Inside a robot arm's hood, this part carries the swivel through which all cables enter, and one end of a panel of sockets. Taking the swivel's axis as datum and x toward the tool: the swivel's flange has a 46 mm spigot 2.5 mm high and four M4 threads on a 58 mm circle, with screws from below that also hold a cable clamp. Two posts with M5 threads stand below at x 41 mm, 30.5 mm to each side. The panel lies 4 mm above, from x 44 mm on, on a spacer 48 mm wide, held by M5 screws at x 52 mm, 17 mm to each side. An earth wire ends here too. The conduit may pull with about 50 N, 110 mm above the plate; the hood leaves 42 mm to each side and behind. Make 1,000 a year.

The conduit's pull bends the plate with 50 × 0.11 = 5.5 N m. The weakest section runs through the cable hole, where 32 mm of width is left. At 5 mm thickness that gives about 42 MPa, safe in S235, and the panel's M5 screws get five turns. The plate is laser cut and zinc plated.

Its outline is a half disc of 39 mm radius behind, which follows the hood with 3 mm to spare, and a rectangle 78 mm wide out to x 60 mm, where the panel's spacer rests.

The 46.2 mm hole centres the swivel's spigot. The posts' screws are countersunk: a normal M5 head is 5 mm high, and the panel passes only 4 mm above. A tapped M4 hole at x 50 mm takes the earth terminal from below.

The part in FreeCAD (millimetres):

```python
"""Duct plate."""

import math
import FreeCAD as App
import Part
from FreeCAD import Vector

CLEAR = {3: 3.4, 4: 4.5, 5: 5.5, 6: 6.6, 8: 9}
CONE_HEAD = {3: 6.72, 5: 11.2}  # ISO 10642


def circle_of(radius, count, start=0):
    """Hole centres on a bolt circle."""
    angles = [start + 360 * k / count for k in range(count)]
    return [(radius * math.cos(math.radians(a)), radius * math.sin(math.radians(a))) for a in angles]


def both_sides(*points):
    return [(x, side * y) for x, y in points for side in (1, -1)]


PANEL_MOUNTS = both_sides((52, 17))
DUCT_T, DUCT_W, DUCT_HOLE, DUCT_END, DUCT_EARTH = 5, 78, 46, 60, (50, 0)
POST_X = 41
POST_Y = 30.5
POSTS = both_sides((POST_X, POST_Y))
SWIVEL_SCREWS = circle_of(29, 4, 45)
AXIS = [(0, 0)]


def hole(d, z0, z1, at=AXIS):
    return [Part.makeCylinder(d / 2, abs(z1 - z0), Vector(x, y, min(z0, z1))) for x, y in at]


def countersink(d, face, end, at):
    """A mouth of 90 degrees on holes that run from face toward end."""
    return [Part.makeCone(d / 2, 0, d / 2, Vector(x, y, face), Vector(0, 0, end - face)) for x, y in at]


def countersunk(size, face, end, at):
    """A hole for an ISO 10642 screw, whose head lies flush with face."""
    return hole(CLEAR[size], face, end, at) + countersink(CONE_HEAD[size], face, end, at)


r = DUCT_W / 2
corner = 3
xc, yc = DUCT_END - corner, r - corner
bend = corner * math.sqrt(0.5)
plan = Part.Wire([
    Part.LineSegment(Vector(0, -r, 0), Vector(xc, -r, 0)).toShape(),
    Part.Arc(Vector(xc, -r, 0), Vector(xc + bend, -yc - bend, 0), Vector(DUCT_END, -yc, 0)).toShape(),
    Part.LineSegment(Vector(DUCT_END, -yc, 0), Vector(DUCT_END, yc, 0)).toShape(),
    Part.Arc(Vector(DUCT_END, yc, 0), Vector(xc + bend, yc + bend, 0), Vector(xc, r, 0)).toShape(),
    Part.LineSegment(Vector(xc, r, 0), Vector(0, r, 0)).toShape(),
    Part.Arc(Vector(0, r, 0), Vector(-r, 0, 0), Vector(0, -r, 0)).toShape(),
])
plate = Part.Face(plan).extrude(Vector(0, 0, DUCT_T))

for d, at in ((DUCT_HOLE + 0.2, AXIS), (CLEAR[4], SWIVEL_SCREWS), (4, [DUCT_EARTH]), (5, PANEL_MOUNTS)):
    for cutter in hole(d, 0, DUCT_T, at):
        plate = plate.cut(cutter)
for cutter in countersunk(5, DUCT_T, 0, POSTS):
    plate = plate.cut(cutter)

result = plate
Part.show(result)
```
